Each jaw of a robot gripper needs a soft, high-friction face that also lets it pick up tools. Measure along the jaw from its pivot.

The jaw's flat is 38 mm wide and free from 34 to 90 mm, where a vee for pipes begins. Two round sockets, 19.5 mm across and 3.5 mm deep, lie on its centre line at 49 and 77 mm; their chamfered mouths are 20.5 mm wide. A tool's grip block has flat sides with two bosses, 19 mm across and 7 mm high, which enter these sockets. The block's sides must bear on the soft face before the bosses touch bottom.

The jaws close with 600 N and must hold 20 kg between them, wet or dry. 80 a year.

Thickness comes from the tool: a 7 mm boss in a 3.5 mm socket needs more than 3.5 mm of pad. I take 4 mm sheet, which leaves 0.5 mm under the boss, so the rubber meets the block first.

The pad is 54 × 36 mm, from 36 to 90 mm along the jaw, and stays 1 mm inside its long edges so that they do not peel it. Two 20.5 mm holes match the sockets' mouths. Between a hole and the pad's end 2.75 mm of rubber remains.

Natural rubber gives the friction. Holding 20 kg between two pads at 600 N asks for only 196 / 1,200 = 0.16. The pressure is 600 N on about 1,280 mm², or 0.47 MPa.

A laser cuts the outline and both holes from sheet in one pass, with no die to make. The pad is glued on, and a worn one can be peeled off and replaced.

The model, in CadQuery:

```python
"""Grip pad."""

import cadquery as cq

LEAD_IN = 0.5  # chamfer at the mouths of the jaw's sockets
GRIP_PAD_Y = (36, 90, 114, 130)
GRIP_PAD_W = 36
GRIP_PAD_T = 4
TOOL_BOSS_STEP = 28
JAW_SOCKET_Y = 49
JAW_SOCKET = (19.5, 3.5)

JAW_SOCKETS = [(JAW_SOCKET_Y, 0), (JAW_SOCKET_Y + TOOL_BOSS_STEP, 0)]

y0, y1 = GRIP_PAD_Y[:2]

rubber = (
    cq.Workplane("XY")
    .center((y0 + y1) / 2, 0)
    .rect(y1 - y0, GRIP_PAD_W)
    .extrude(GRIP_PAD_T)
    .edges("|Z")
    .fillet(3)
)

sockets = (
    cq.Workplane("XY")
    .pushPoints(JAW_SOCKETS)
    .circle(JAW_SOCKET[0] / 2 + LEAD_IN)
    .extrude(GRIP_PAD_T)
)

result = rubber.cut(sockets)
```
